- Keeps two ball bearings in the end of a robot's forearm, in high vacuum.
- Datum: the forearm's top face, on the wrist axis.
- The bearings' outer rings, 52 mm across, end level with the datum. The inner rings must turn freely.
- A wrist pin slides up and down in the bearings. Its 40 mm collar normally sits 7 mm above the datum and may sink to 4 mm.
- Four M4 threads in the forearm, on a 69 mm circle from 45 degrees.
- The forearm's end is 130 mm across. A plate passes 17 mm above the datum and may sink 3 mm.
- Load: up to 250 N upward, from the pin's friction.
- 60 a year.

The pin's collar decides the bore. It can sink to 4 mm above the bearings, lower than the top of any sensible cap, so it must pass inside. A 44 mm bore clears the 40 mm collar by 2 mm all round and, less its 0.5 mm chamfer, still leaves a 3.5 mm land over the 52 mm outer rings.

The cap is 5 mm thick. That is enough to sink the M4 heads flush, and the plate above keeps 9 mm of air even at its lowest. An outside diameter of 84 mm puts 7.5 mm of metal beyond the screw circle.

With 250 N on four screws, strength plays no part. I turn it from 6061, which is light at the end of a moving arm, countersink the holes and leave it bare: an anodised skin is porous, and would give off water in the vacuum. Both faces are plain, with 0.5 mm chamfers at the rims.

CAD program (CadQuery, mm):

```python
"""Wrist cap."""

import cadquery as cq

CLEARANCE = {3: 3.4, 4: 4.5, 5: 5.5, 6: 6.6, 8: 9, 10: 11, 12: 13.5, 16: 17.5}
SUNK_HEAD = 2.24
LEAD_IN = 0.5
WRIST_LIP = 44
WRIST_CAP_D = 84
WRIST_CAP_T = 5


def make_wrist_cap():
    return (
        cq.Workplane("XY")
        .circle(WRIST_CAP_D / 2)
        .circle(WRIST_LIP / 2)
        .extrude(WRIST_CAP_T)
        .edges("%CIRCLE")
        .chamfer(LEAD_IN)
        .faces(">Z")
        .workplane(origin=(0, 0, 0))
        .polarArray(69 / 2, 45, 360, 4)
        .cskHole(CLEARANCE[4], SUNK_HEAD * 4 + 0.2, 90)
    )


result = make_wrist_cap()
```
